Under each side of an oven's cabinet two castors are bolted through a 2 mm sheet base, and this part lies on the base inside to take their bolts. Measured from the cabinet's rear face, the castors are centred at 56 and 569 mm, each with four M6 × 12 bolts on a 58 mm square, through a 3 mm castor plate. Two 60 mm wide cross members that bear the oven's chamber end 37.5 mm inward of the castors' centre line, at 262 and 452, and pass their load on to this part. There is room from 4 to 617 mm along the cabinet and for 40 mm outward of the centre line. On an uneven floor one castor may carry 1.2 kN, with its wheel 36 mm off the swivel axis. The yearly need is 1,200.

Two turns of M6 thread in the 2 mm sheet would strip when the bolts are tightened, and nuts could not be held once the oven is lined. A tapped bar solves both.

The offset wheel gives 1.2 kN × 36 mm = 43 N m, or about 370 N in each bolt of the loaded pair. Six millimetres of S235 give six turns of M6 thread, and the bolts, with 7 mm left after castor plate and base, just pass through.

The bar is 75 wide, so its edge meets the cross members at 37.5 and can be welded to them. That leaves 8.5 mm from the outer holes' centres to the edge. At 609 long it reaches past both castors and ties them together.

It is laser cut from plate with 3 mm corner radii. Its eight threads are drilled and tapped in a jig.

CAD program (build123d, mm):

```python
"""Castor bar.

The origin is the middle of its underside, on the castors' centre line and 312.5 in front of the cabinet's rear face; y runs to the front.
"""

from build123d import *

BOTH = (-1, 1)
CUT = Mode.SUBTRACT
DEPTH = 625
MID_Y = DEPTH / 2
AXIS_X = 339
BAR_W, BAR_T, BAR_L = 75, 6, 609  # castor bars
CASTOR_X = 48
CASTOR_Y = 56
CASTOR_HOLES = 58
CASTOR_XS = (CASTOR_X, 2 * AXIS_X - CASTOR_X)
CASTORS = [(CASTOR_XS[0], CASTOR_Y, 85), (CASTOR_XS[1], CASTOR_Y, -127), (CASTOR_XS[0], DEPTH - CASTOR_Y, -58), (CASTOR_XS[1], DEPTH - CASTOR_Y, 0)]
CASTOR_BOLTS = [(x + i * CASTOR_HOLES / 2, y + j * CASTOR_HOLES / 2) for x, y, _ in CASTORS for i in BOTH for j in BOTH]


def rounds(d, z0, z1, at=((0, 0),), plane=Plane.XY, mode=Mode.ADD):
    """Cylinders that stand square on a plane, from z0 to z1 above it."""
    with Locations(*[plane.location * Pos(u, v, (z0 + z1) / 2) for u, v in at]):
        Cylinder(d / 2, abs(z1 - z0), mode=mode)


def holes(d, z0, z1, at=((0, 0),), plane=Plane.XY):
    rounds(d, z0, z1, at, plane, CUT)


def panel(w, h, r, plane=Plane.XY, at=(0, 0), band=0):
    """A rectangle with round corners; with band, a frame of that width inside it."""
    with BuildSketch(plane) as sketch:
        with Locations(at):
            RectangleRounded(w, h, r)
            if band:
                RectangleRounded(w - 2 * band, h - 2 * band, max(r - band, 0.5), mode=CUT)
    return sketch.sketch


w = BAR_W
h = BAR_L
t = BAR_T
r = 3
hole = 6
at = [(x - CASTOR_X, y - MID_Y) for x, y in CASTOR_BOLTS if x < AXIS_X]

with BuildPart() as part:
    extrude(panel(w, h, r), t)
    if hole:
        holes(hole, 0, t, at)

result = part.part
```
